- Hangs one end of an equipment rail under a drone's frame. The rail carries battery and payload.
- Datum: the bottom plate's underside, directly above the point where the rail is held.
- Plate: 1 mm thick, with two 3.4 mm holes 8 mm to each side and 11 mm toward the frame's centre. Screws can only be driven from above.
- Rail: 12 mm tube, axis 21 mm below the plate, running toward the frame's centre. It sits in a bought rubber grommet for a 16 mm hole in a 2 mm panel; the grommet's flanges are 21 mm across.
- A floor cover 5 mm below the plate has a window 36 mm wide, across the rail.
- Load: 150 N down at the worst corner, in a hard landing.
- Outdoors. Needed: 600 a year.

The grommet wants a 2 mm panel square to the rail, and the plate wants a flat foot. One bend in 2 mm sheet gives both. It is 5052, laser-cut and bent on a 2 mm inside radius.

- The web is 28 mm wide and ends in a half circle round the 16 mm hole. That leaves 6 mm of metal all round, covers the grommet's flange and passes the 36 mm window with 4 mm a side.
- The foot is 18 mm long and points toward the frame's centre, where the plate has its holes.
- Two clinch nuts sit in 4.2 mm holes in the foot. The screws come from above, so nobody has to hold a nut under the plate.
- The load hangs 11 mm from the screws: 150 x 11 = 1,650 N mm. Across the foot at the two holes that gives about 126 MPa, against some 193 MPa for yield.

CAD program (build123d, mm):

```python
"""Rail hanger. The web lies about y = 0; the foot lies under z = 0 and points to -y."""

from build123d import *

RAIL_DROP = 21
HANGER_W = 28
HANGER_T = 2
HANGER_FOOT = 18
HANGER_BEND_R = 2
HANGER_SCREW_X, HANGER_SCREW_Y, HANGER_CORNER_R, CLINCH_HOLE = 8, 11, 3, 4.2
GROMMET_HOLE = 16


def hanger_screws():
    return [Pos(side * HANGER_SCREW_X, -HANGER_SCREW_Y) for side in (1, -1)]


with BuildPart() as hanger:
    with BuildSketch(Plane.YZ) as section:
        back, front = HANGER_T / 2, -HANGER_T / 2
        Polygon((back, 0), (back - HANGER_FOOT, 0), (back - HANGER_FOOT, -HANGER_T), (front, -HANGER_T), (front, -RAIL_DROP), (back, -RAIL_DROP), align=None)
        fillet(section.vertices().sort_by_distance((back, 0))[0], HANGER_BEND_R + HANGER_T)
        fillet(section.vertices().sort_by_distance((front, -HANGER_T))[0], HANGER_BEND_R)
    extrude(amount=HANGER_W / 2, both=True)
    fillet(hanger.edges().filter_by(Axis.Z).group_by(Axis.Y)[0], HANGER_CORNER_R)
    with Locations(Pos(0, 0, -RAIL_DROP) * Rot(90, 0, 0)):
        Cylinder(HANGER_W / 2, HANGER_T)
        Hole(GROMMET_HOLE / 2)
    with Locations(*hanger_screws()):
        Hole(CLINCH_HOLE / 2)

result = hanger.part
```
